The chassis joins all parts of a 1.2 kg tracked toy truck. Datum: floor under the rear axle; x forward, z up, mm.
- Battery pack 102 × 58 × 16, centred at x 123.5, enters from below. Its door lies on z 26, with a screw at (184, 0) and a tongue over x 62.5–66.5.
- Front axle: 4 mm wire at x 228, z 23. Wheel hubs start at y ±72; the wheels are hollow, 32 across, from y ±62.
- Rear drive swings on a 4 mm pin at x 60, z 36.5. Its arm is 48.4 wide, with its underside 7 below the pin, and needs a stop when level.
- Deck on z 52, with 6 mm spigots, 5 long, at (64.5, ±34), (100, ±37), (156, ±37).
- Circuit board on z 52: screws (82, ±19), (156, ±19).
- Bumper screws (203, ±15). Switch (195, 0), facing down.
- Battery socket's eye (80, −37.5, 65). Charging plug, 11.6 × 6, parks at (138, −37.6).
- Crash: 300 N rearward on one wheel, at y 80.
- 100,000 a year.

So many neighbours need bosses, pockets and bearings that one ABS injection moulding is the cheapest way to hold them all. The battery bay, 105 × 61 × 17 mm, opens downward and the board's tray upward, so one 2 mm floor serves both.

The crash decides the front. A drum on each side reaches into the hollow wheel and bears the axle out to y 71.7, which leaves 8.3 mm to the wheel's middle at y 80. The drums are cored from below to keep the walls even. The nose is only 44 mm wide, against 66 for the tub, so hollow triangular braces with 2.2 mm walls lead the blow into the tub's sides.

At the rear, two cheeks hold the pivot pin. The wall that joins them stops the arm when level, and a sill beneath takes the door's tongue. Box lugs on the flanks receive the deck's spigots. The cross bores need a slide on each side, and the parting slopes down the nose's flanks at 45°.

CAD program (build123d, mm):

```python
"""Chassis."""

from math import atan2, hypot, radians, tan
from build123d import *

SIDES = RIGHT, LEFT = -1, 1
ANY = (-500, 500)  # no limit
WALL = 2
DRAFT = 1
FINE_DRAFT = 0.5  # ribs, bosses and bores
SHUT_OFF = 3.5  # edges along which a mould's halves shut on each other
COVE, ROOT = WALL / 2, 0.6  # radii of inside corners: between walls, and at ribs and bosses
PILOT = 2.05
CLEARANCE = 2.9
BOSS = 5.6
LEAD_IN = 0.4
RUNNING = 0.15  # play of a steel shaft in a moulded bore
INSERT_D = 3.5
INSERT_L = 4
INSERT_BOSS = 7.6
RETAINER_D = 4.6
RETAINER_WELL = 1.5
WHEELBASE = 228
TRACK = 160  # between belt centres
BELT_WEB = 3
BELT_SHORT = 1.5  # it is moulded this much inside the wheels' rims, and so goes on with 9.4 of stretch: 6.5 N a run in 60 Shore A
RIB_H = 1
TOOTH_H = 2
REAR_R = 34
FRONT_R = 18.5
FRONT_PATH_R = FRONT_R + TOOTH_H  # the idler's lands run between the belt's rows
REAR_Z = REAR_R - BELT_SHORT + BELT_WEB + RIB_H
FRONT_Z = FRONT_PATH_R - BELT_SHORT + BELT_WEB + RIB_H
IDLER_HUB = (-8, 13)
WIRE_D = 4  # front axle and pivot pin
WIRE_BORE = WIRE_D + RUNNING
END_PLAY = 0.3
TUB_X, TUB_W, TUB_Z, RIM_Z = (68.5, 178.5), 33, 26, 52
BAY_X, BAY_W, BAY_DEPTH = (71, 176), 30.5, 17  # for a pack of eight AA cells
TRAY_Z = TUB_Z + BAY_DEPTH + WALL
NOSE_X, NOSE_W, BULKHEAD_X = 210, 22, 206
BRACE_X, BRACE_T = 195, 2.2  # the walls that brace the nose to the tub's corners
BEAM_X, BEAM_W, STRAP_W, DRUM_D, DRUM_END = 238.5, 44, 22, 19, 68
PLATE_W, DRUM_CORE, DRUM_WALL = 61, 13, 2.5
BEAM_END = TRACK / 2 + IDLER_HUB[0] - END_PLAY
CHEEK_X, CHEEK_W, CHEEK_Z, SILL_X = 40, 27, 22, 66.5
DECK_LUGS = [(64.5, 34, CHEEK_W), (100, 37, TUB_W), (156, 37, TUB_W)]  # x, y, and the wall that carries it
DECK_SCREWS = [(x, s * y) for x, y, _ in DECK_LUGS for s in SIDES]
SPIGOT_D, SPIGOT_L, LUG_WALL, LUG_FLOOR = 6, 5, 1.8, 2.6
SPIGOT_Z = RIM_Z - SPIGOT_L
LUG_Z = SPIGOT_Z - LUG_FLOOR
CHARGER_NOSE, HOLSTER_AT, HOLSTER_Z = (11.6, 6), (138, -37.6), 41
BAR_SCREWS = [(203, s * 15) for s in SIDES]
DOOR_SCREW = (184, 0)
SWITCH_AT = (195, 0)
SWITCH_EARS = 9.5
SWITCH_TRAVEL = 4
SWITCH_LEVER = 3
PACK, PACK_X = (102, 58, 16), sum(BAY_X) / 2
LEAD_NOTCH_X = 80
RECEIVER_SCREWS = [(x, s * 19) for x in (82, 156) for s in SIDES]
PIVOT_X = 60
ARM_R = 7
ARM_W = 24.2
SOCKET_AT = (80, -37.5)
SOCKET_Z = 65
SOCKET_BACK = 3.6


def polygon(*corners):
    """Through corners (x, y) or (x, y, radius)."""
    points = [Vector(c[0], c[1]) for c in corners]
    hand = 1 if sum(a.cross(b).Z for a, b in zip(points, points[1:] + points[:1])) > 0 else -1

    def wire(grow=0):
        turns = []
        for k, corner in enumerate(corners):
            come, go = (points[k] - points[k - 1]).normalized(), (points[(k + 1) % len(points)] - points[k]).normalized()
            tip = points[k] + (come + go).cross(Vector(0, 0, hand)) * (grow / (1 + come.dot(go)))
            bend = atan2(come.cross(go).Z, come.dot(go))
            radius = max(corner[2] + (grow if bend * hand > 0 else -grow), 0.3) if corner[2:] and corner[2] else 0
            leg = radius * tan(abs(bend) / 2)
            turns.append((tip - come * leg, tip + (go - come).normalized() * (hypot(leg, radius) - radius), tip + go * leg, radius))
        edges = []
        for (start, middle, end, radius), after in zip(turns, turns[1:] + turns[:1]):
            edges += [Edge.make_three_point_arc(start, middle, end)] if radius else []
            edges.append(Edge.make_line(end, after[0]))
        return Wire(edges)
    return wire


def rect(x0, x1, y0, y1, radius=0):
    return polygon((x0, y0, radius), (x1, y0, radius), (x1, y1, radius), (x0, y1, radius))


def pad(shape, z0, z1, draft=DRAFT, grow=0, on=Plane.XY, mode=Mode.ADD):
    """The outline at z0, extruded to z1 and narrowing on the way."""
    first = Face(on.offset(z0) * shape(grow))
    if not draft:
        return extrude(first, abs(z1 - z0), dir=on.z_dir * (z1 - z0), mode=mode)
    return loft([first, Face(on.offset(z1) * shape(grow - abs(z1 - z0) * tan(radians(draft))))], ruled=True, mode=mode)


def pocket(shape, z0, z1, draft=DRAFT, grow=0, on=Plane.XY):
    return pad(shape, z0, z1, draft, grow, on, Mode.SUBTRACT)


def spun(profile, on=Plane.XY, mode=Mode.ADD):
    """A profile of (r, z) or (r, z, radius), revolved about z."""
    return revolve(Face(on.location * (Plane.XZ * polygon(*profile)())), Axis(on.origin, on.z_dir), mode=mode)


def bosses(spots, d, z0, z1, draft=FINE_DRAFT, on=Plane.XY, mode=Mode.ADD):
    """Round posts, d across at z0 and narrowing toward z1."""
    high, way = abs(z1 - z0), on.z_dir * (z1 - z0)
    feet = [Plane(on.from_local_coords((x, y, z0)), on.x_dir, way) for x, y in spots]
    add([Solid.make_cone(d / 2, d / 2 - high * tan(radians(draft)), high, foot) if draft else Solid.make_cylinder(d / 2, high, foot) for foot in feet], mode=mode)


def holes(spots, d, z0, z1, draft=0, on=Plane.XY, lead=0):
    """Holes from their mouth at z0 to z1, with a lead-in chamfer if asked."""
    bosses(spots, d, z0, z1, draft, on, Mode.SUBTRACT)
    if lead:
        bosses(spots, d + 2 * lead, z0, z0 + (lead + 0.2) * (1 if z1 > z0 else -1), 45, on, Mode.SUBTRACT)


def pilots(spots, z0, z1, on=Plane.XY, d=PILOT):
    """Cored holes for tapping screws."""
    holes(spots, d, z0, z1, FINE_DRAFT, on, LEAD_IN)


def insert_seat(spot, face, way, on=Plane.XY):
    """Behind the face that a cover lies on: a well for the screw's retainer, then the hole of a heat-set insert."""
    floor = face + way * RETAINER_WELL
    holes([spot], RETAINER_D + 0.6, face, floor, on=on)
    holes([spot], INSERT_D, floor, floor + way * (INSERT_L + 1.5), on=on)


def round_inside(part, radius, x=ANY, y=ANY, z=ANY):
    """Fillets the sharp inside corners that lie within these limits; those of y hold on both sides."""
    within = lambda p: all(min(span) - 0.01 < v < max(span) + 0.01 for v, span in zip((p.X, abs(p.Y), p.Z), (x, y, z)))
    sides = {}
    for face in part.faces():
        for edge in face.edges():
            if all(within(vertex) for vertex in edge.vertices()) and edge.length > 0.01 and within(edge @ 0.5):
                sides.setdefault(edge, []).append(face.normal_at(edge @ 0.5))
    fillet([edge for edge, normals in sides.items() if normals[0].cross(normals[-1]).dot(edge % 0.5) < -0.5], radius)


def coved_pocket(shape, z0, z1, draft=DRAFT, grow=0, radius=COVE):
    """A pocket whose walls meet its floor in a radius."""
    with BuildPart() as room:
        pad(shape, z0, z1, draft, grow)
        fillet(room.edges().group_by(Axis.Z)[-1 if z1 > z0 else 0], radius)
    add(room.part, mode=Mode.SUBTRACT)


def rooted_bosses(spots, d, z0, z1, draft=FINE_DRAFT, radius=ROOT, on=Plane.XY):
    """Round posts that stand on the level z0, with a radius at their root."""
    high, toe = abs(z1 - z0), d / 2 + radius + 0.1
    for x, y in spots:
        spun([(0, -0.2), (toe, -0.2), (toe, 0), (d / 2, 0, radius), (d / 2 - high * tan(radians(draft)), high), (0, high)], Plane(on.from_local_coords((x, y, z0)), on.x_dir, on.z_dir * (z1 - z0)))


TUB = rect(*TUB_X, -TUB_W, TUB_W, 2.5)
REBOUND_Z = REAR_Z - ARM_R  # the arm lies on the wall between the cheeks
CHEEK_SLOPE = polygon((CHEEK_X - 60, REBOUND_Z), (CHEEK_X + 4, REBOUND_Z), (PIVOT_X - 5, RIM_Z), (PIVOT_X - 5, RIM_Z + 60), (CHEEK_X - 60, RIM_Z + 60))
CHEEK_ROOM = rect(CHEEK_X + 2.3, TUB_X[0] + 0.55, -ARM_W - 0.45, ARM_W + 0.45, 1.4)
NOSE_PARTING = Plane((BULKHEAD_X, 0, TUB_Z), (1, 0, -1), (1, 0, 1))  # runs down the nose's flanks, which are drafted both ways from it
SILL_TOP = TUB_Z - WALL - 0.1  # the door's tongue lies on it


def axle_plane(side, x=WHEELBASE, z=FRONT_Z):
    """z runs outward along a cross axle."""
    return Plane((x, 0, z), (1, 0, 0), (0, side, 0))


def lug_outline(x, y, wall, side):
    """The pocket of a lug on the chassis's side, which takes a spigot of the deck."""
    r = SPIGOT_D / 2 + 0.2
    return polygon((x - r, side * wall), (x + r, side * wall), (x + r, side * (y + r), r - 0.1), (x - r, side * (y + r), r - 0.1))


LUGS = [lug_outline(*lug, s) for lug in DECK_LUGS for s in SIDES]
HOLSTER = rect(*[at + s * (size / 2 + 0.25) for at, size in zip(HOLSTER_AT, CHARGER_NOSE) for s in SIDES], 1)


def axle_bay(y0, y1, way):
    """A length of the front axle's way, narrowing up or down: the mould's halves shut on each other at its ends."""
    reach = DRUM_D / 2 + 1
    return pad(rect(WHEELBASE - reach, WHEELBASE + reach, y0, y1), FRONT_Z - way * reach, FRONT_Z + way * reach, SHUT_OFF, reach * tan(radians(SHUT_OFF)), mode=Mode.PRIVATE)


def drum_rooms():
    """The hollows of the beam's drums, open below, and the ways into them for the axle."""
    def arch(half, top):
        low = FRONT_Z - DRUM_D / 2 - 1
        return polygon((WHEELBASE - half - 0.15, low), (WHEELBASE + half + 0.15, low), (WHEELBASE + half, top, half - 0.1), (WHEELBASE - half, top, half - 0.1))

    rooms = []
    for s in SIDES:
        room = pad(arch(DRUM_CORE / 2, FRONT_Z + DRUM_D / 2 - WALL), -s * BEAM_W, -s * DRUM_END, 0, on=Plane.XZ, mode=Mode.PRIVATE)
        rooms.append(room & pad(rect(WHEELBASE - 10, WHEELBASE + 10, s * (BEAM_W + WALL), s * (DRUM_END - DRUM_WALL + 0.2)), FRONT_Z - 12, FRONT_Z + 12, mode=Mode.PRIVATE))
        rooms.append(pad(arch(WIRE_BORE / 2, FRONT_Z + WIRE_BORE / 2), 0, -s * DRUM_END, 0, on=Plane.XZ, mode=Mode.PRIVATE) & axle_bay(s * (BEAM_W - 0.8), s * (BEAM_W + 4), 1))
    return rooms


def nose_block():
    """The nose, and the bulkhead that drops from it to the front beam."""
    rear, low = TUB_X[1] - 3, FRONT_Z - WALL / 2
    with BuildPart() as nose:
        pad(polygon((rear, RIM_Z), (rear, TUB_Z), (BULKHEAD_X, TUB_Z, COVE), (BULKHEAD_X + 0.1, low), (NOSE_X, low), (NOSE_X - 0.3, RIM_Z)), -TUB_W, TUB_W, 0, on=Plane.XZ)
        lower, upper = (pad(rect(-60, 60, -NOSE_W, NOSE_W), 0, s * 30, 0.75, on=NOSE_PARTING, mode=Mode.PRIVATE) for s in SIDES)
        add(lower + upper, mode=Mode.INTERSECT)
    return nose.part


def gusset(start, end, z, high, low=2.5, root=0):
    """An upright rib on the level z that falls from its start to its end; where it stands on a floor, its root has a radius."""
    run, half = Vector(end) - Vector(start), 0.9
    foot = [(half + root + 0.1, -0.5), (half + root + 0.1, 0), (half, 0, root)] if root else [(half, -0.5)]
    side = [*foot, (half - high * tan(radians(DRAFT)), high)]
    across = Plane((*start, z), Vector(0, 0, 1).cross(run), run)
    rib = pad(polygon(*side, *[(-y, *rest) for y, *rest in side[::-1]]), 0, run.length, 0, on=across, mode=Mode.PRIVATE)
    add(rib.split(Plane((*start, z + high), z_dir=run.normalized() * (high - low) + Vector(0, 0, run.length)), Keep.BOTTOM))


def switch_opening(on, wall):
    """For a panel slide switch with M2 ears, which slides along x."""
    half = (SWITCH_LEVER + SWITCH_TRAVEL) / 2 + 0.5
    pocket(rect(-half, half, -SWITCH_LEVER / 2 - 0.5, SWITCH_LEVER / 2 + 0.5, 0.5), 0, wall, 0, on=on)
    holes([(s * SWITCH_EARS, 0) for s in SIDES], 2.3, 0, wall, on=on)


plate, groove = (FRONT_Z - WALL / 2, FRONT_Z + WALL / 2), WIRE_BORE / 2
with BuildPart() as chassis:
    pad(TUB, RIM_Z, TUB_Z, FINE_DRAFT)
    add(nose_block())
    pad(rect(CHEEK_X, TUB_X[0] + 1.5, -CHEEK_W, CHEEK_W), RIM_Z, CHEEK_Z, FINE_DRAFT)
    round_inside(chassis, COVE, y=(NOSE_W - 1, TUB_W), z=(TUB_Z, RIM_Z))

    # hollow braces, which lead a blow on the front wheels from the nose into the tub's side walls
    for s in SIDES:
        corners = [(TUB_X[1] - BRACE_T, s * (TUB_W - 0.4)), (TUB_X[1] - BRACE_T, s * (NOSE_W - WALL)), (BRACE_X, s * (NOSE_W - WALL))]
        add(pad(polygon(*corners), RIM_Z, TUB_Z, FINE_DRAFT, mode=Mode.PRIVATE).split(NOSE_PARTING, Keep.BOTTOM))
        pocket(polygon(*[(*corner, BRACE_T + ROOT) for corner in corners]), TUB_Z, RIM_Z, FINE_DRAFT, -BRACE_T)

    # box lugs for the deck, the post of the pack's socket, and a holster that grips the charging plug for driving
    for lug in LUGS:
        pad(lug, RIM_Z, LUG_Z, grow=LUG_WALL)
    pad(HOLSTER, RIM_Z, HOLSTER_Z, FINE_DRAFT, 1.6)
    round_inside(chassis, COVE, x=(SOCKET_AT[0], TUB_X[1]), z=(LUG_Z, RIM_Z))
    round_inside(chassis, COVE, x=(CHEEK_X, PIVOT_X), z=(LUG_Z, RIM_Z))
    for lug in LUGS:
        pocket(lug, RIM_Z, SPIGOT_Z)
    holes(DECK_SCREWS, CLEARANCE, SPIGOT_Z, LUG_Z)
    x, y = SOCKET_AT
    pad(rect(x - 3, x + 3, y - SOCKET_BACK, 1 - TUB_W, 1), RIM_Z, LUG_Z, FINE_DRAFT)
    pad(rect(x - 3, x + 3, y - SOCKET_BACK, y + 3, 1), RIM_Z, SOCKET_Z, FINE_DRAFT)
    pocket(rect(x - 1.5, x + 1.5, y - 2, -TUB_W, 0.5), LUG_Z, RIM_Z - WALL)
    holes([SOCKET_AT], 2.8, RIM_Z - WALL, SOCKET_Z - 10, FINE_DRAFT)
    pilots([SOCKET_AT], SOCKET_Z, SOCKET_Z - 8)
    pocket(HOLSTER, RIM_Z, HOLSTER_Z, FINE_DRAFT)
    x, y = HOLSTER_AT[0], HOLSTER_AT[1] - CHARGER_NOSE[1] / 2 - 0.25
    for s in SIDES:  # crush ribs
        pad(polygon((x + s * 2.5 - 1.2, y - 0.3), (x + s * 2.5 + 1.2, y - 0.3), (x + s * 2.5 + 0.4, y + 0.65), (x + s * 2.5 - 0.4, y + 0.65)), HOLSTER_Z, RIM_Z - 2)

    # battery bay from below, board tray and nose from above
    coved_pocket(rect(*BAY_X, -BAY_W, BAY_W, 1.4), TUB_Z, TUB_Z + BAY_DEPTH, FINE_DRAFT)
    for s in SIDES:  # ribs that locate the pack
        for along in (-25, 25):
            pad(rect(PACK_X + along - 0.8, PACK_X + along + 0.8, s * (PACK[1] / 2 + 0.2), s * (BAY_W + 0.5)), TUB_Z + BAY_DEPTH, TUB_Z + 3, FINE_DRAFT)
            pad(rect(PACK_X + s * (PACK[0] / 2 + 0.2), PACK_X + s * (PACK[0] / 2 + 2), along * 0.6 - 0.8, along * 0.6 + 0.8), TUB_Z + BAY_DEPTH, TUB_Z + 3, FINE_DRAFT)
    coved_pocket(rect(BAY_X[0], BAY_X[1] + 0.3, WALL - TUB_W, TUB_W - WALL, 1.4), RIM_Z, TRAY_Z)
    coved_pocket(rect(TUB_X[1] - 0.3, NOSE_X - 2.1, 2.1 - NOSE_W, NOSE_W - 2.1, 1.4), RIM_Z, TUB_Z + WALL, FINE_DRAFT)
    pocket(rect(TUB_X[0] - 2, TUB_X[1] + 2, -5, 5), RIM_Z, TRAY_Z + 1, 3)  # ways for the motor and switch leads
    pocket(rect(LEAD_NOTCH_X - 6, LEAD_NOTCH_X + 6, -TUB_W - 1, 1 - BAY_W), TUB_Z, TUB_Z + 10, 3)  # way for the pack's leads
    rooted_bosses(RECEIVER_SCREWS, BOSS, TRAY_Z, RIM_Z)
    pilots(RECEIVER_SCREWS, RIM_Z, TRAY_Z - 0.4)
    rooted_bosses(BAR_SCREWS, BOSS + 0.4, TUB_Z + WALL, RIM_Z)
    pilots(BAR_SCREWS, RIM_Z, RIM_Z - 8)
    holes(BAR_SCREWS, 3, TUB_Z, RIM_Z - 10, FINE_DRAFT)
    rooted_bosses([DOOR_SCREW], INSERT_BOSS, TUB_Z + WALL, TUB_Z + 8.6)
    insert_seat(DOOR_SCREW, TUB_Z, 1)
    switch_opening(Plane((*SWITCH_AT, TUB_Z), (0, 1, 0), (0, 0, 1)), WALL)

    # cheeks for the drive module, with its rebound stop and the sill for the door's tongue
    coved_pocket(CHEEK_ROOM, RIM_Z, SILL_TOP, FINE_DRAFT)
    pocket(rect(SILL_X, BAY_X[0], -ARM_W - 0.2, ARM_W + 0.2), CHEEK_Z, TUB_Z, 0)
    pocket(CHEEK_SLOPE, -TUB_W, TUB_W, 0, on=Plane.XZ)
    for s in SIDES:
        holes([(0, 0)], WIRE_BORE, CHEEK_W, ARM_W, on=axle_plane(s, PIVOT_X, REAR_Z))

    # front beam: the axle runs under a strap, over two troughs and through two drums, which bear it close to the wheels
    half = [(BULKHEAD_X + 0.5, NOSE_W), (208, 36), (217, PLATE_W), (BEAM_X, PLATE_W)]
    pad(polygon(*half, *[(x, -y) for x, y in half[::-1]]), *plate, 0)
    pad(rect(BEAM_X - 2.2, BEAM_X - 0.3, 0.3 - PLATE_W, PLATE_W - 0.3), plate[1], plate[1] + 3)  # front lip
    round_inside(chassis, COVE, x=(NOSE_X - 0.1, BEAM_X - 2.2), z=(plate[1], plate[1]))
    trough = lambda way: polygon((WHEELBASE - 4.4, FRONT_Z), (WHEELBASE + 4.4, FRONT_Z), (WHEELBASE + 3.8, FRONT_Z + way * 4, 3), (WHEELBASE - 3.8, FRONT_Z + way * 4, 3))
    slot = lambda way: polygon((WHEELBASE - groove, FRONT_Z - way * 1.5), (WHEELBASE + groove, FRONT_Z - way * 1.5),
                               (WHEELBASE + groove, FRONT_Z + way * groove, 2), (WHEELBASE - groove, FRONT_Z + way * groove, 2))
    across = lambda section: pad(section, -PLATE_W, PLATE_W, 0, on=Plane.XZ, mode=Mode.PRIVATE)
    add(across(trough(1)) & axle_bay(-STRAP_W, STRAP_W, 1))
    for s in SIDES:
        add(across(trough(-1)) & axle_bay(s * STRAP_W, s * (BEAM_W + 1), -1))
        for start, end, high in (((NOSE_X - 1, s * 19), (WHEELBASE - 3.2, s * 19), 12), ((NOSE_X - 1, s * 12), (BEAM_X - 1.5, s * 1.2), 9), ((NOSE_X - 1.5, s * 21), (222, s * (BEAM_W + 1)), 11)):
            gusset(start, end, plate[1], high, root=ROOT)
        spun([(0, BEAM_W - 0.5), (DRUM_D / 2 - 1, BEAM_W), (DRUM_D / 2, BEAM_W + 1), (DRUM_D / 2, DRUM_END - 0.5), (DRUM_D / 2 - 0.5, DRUM_END), (0, DRUM_END)], axle_plane(s))
        rooted_bosses([(0, 0)], 9, DRUM_END, BEAM_END, DRAFT, COVE, axle_plane(s))
        holes([(0, 0)], WIRE_BORE, BEAM_END, DRUM_END - DRUM_WALL - 0.5, on=axle_plane(s), lead=LEAD_IN)
        add(across(slot(-1)) & axle_bay(s * STRAP_W, s * (BEAM_W - 0.6), -1), mode=Mode.SUBTRACT)
    round_inside(chassis, COVE, x=(WHEELBASE - DRUM_D / 2, WHEELBASE - DRUM_D / 2 + 0.5), y=(BEAM_W + 1, PLATE_W), z=plate)
    add(across(slot(1)) & axle_bay(-STRAP_W, STRAP_W, 1), mode=Mode.SUBTRACT)
    add(drum_rooms(), mode=Mode.SUBTRACT)

result = chassis.part
```
